Flat out on the water, this link stops a float's outer hull from swinging fore and aft. One end turns on a plastic sleeve 13.1 mm in diameter and 4.7 mm tall, between a 22 mm flange below and a 20 mm washer above, which must press on the link and not on the sleeve. The other end lies on a tube and is clamped by a hand knob with an 18 mm hub, on a fixed M6 stud 289.7 mm from the sleeve's axis. Two turns of the knob must free it to swing aft, with the knob still on its stud. The same part has to serve both sides of the boat. It carries 220 N along its length, either way. River water and rough handling; 400 a year.

A straight bar loaded along its length needs little metal, so it is laser cut from 5 mm 6061-T6, 20 mm wide. At 5 mm it stands 0.3 mm above the sleeve, so the washer presses on the bar. Pushed, it would buckle at about 1.7 kN, far above 220 N.

The outer end has a slot 6.6 mm wide, open on the side that faces forward, so the bar swings off the stud once the knob is slack. That makes the slot the weakest place: 6.7 mm of bar remains beside it, off the line of pull, and sees about 46 MPa at 220 N. The slot's mouth is rounded to find the stud.

The eye is cut small and reamed to 13.2 mm for a smooth turn on the sleeve. The bar is flat and the same on both faces, so the other side of the boat takes it turned over.

The model, in OpenSCAD:

```openscad
// Brace.

$fn = 96;

WELL_Y = 662;
OUTRIGGER_X = 334;
KNOB_Y = 494;
POST_X = 98;
BRACE_W = 20;
BRACE_T = 5;
BRACE_EYE = 13.2;
BRACE_NOSE = 2;
M6_CLEAR = 6.6;
BRACE_L = norm([OUTRIGGER_X - POST_X, WELL_Y - KNOB_Y]);
MOUTH_R = 1.5;

module slot(from, to, width) {
    hull()
        for (p = [from, to])
            translate(p)
                circle(d = width);
}

module outline() {
    difference() {
        // rounds the two corners of the slot's mouth
        offset(r = MOUTH_R)
            offset(delta = -MOUTH_R)
                difference() {
                    slot([0, 0], [BRACE_L + BRACE_NOSE, 0], BRACE_W);
                    // open forward, so that the knob need only be slackened
                    slot([BRACE_L, 0], [BRACE_L, BRACE_W], M6_CLEAR);
                }
        circle(d = BRACE_EYE);
    }
}

module brace() {
    linear_extrude(height = BRACE_T, center = true)
        outline();
}

brace();
```
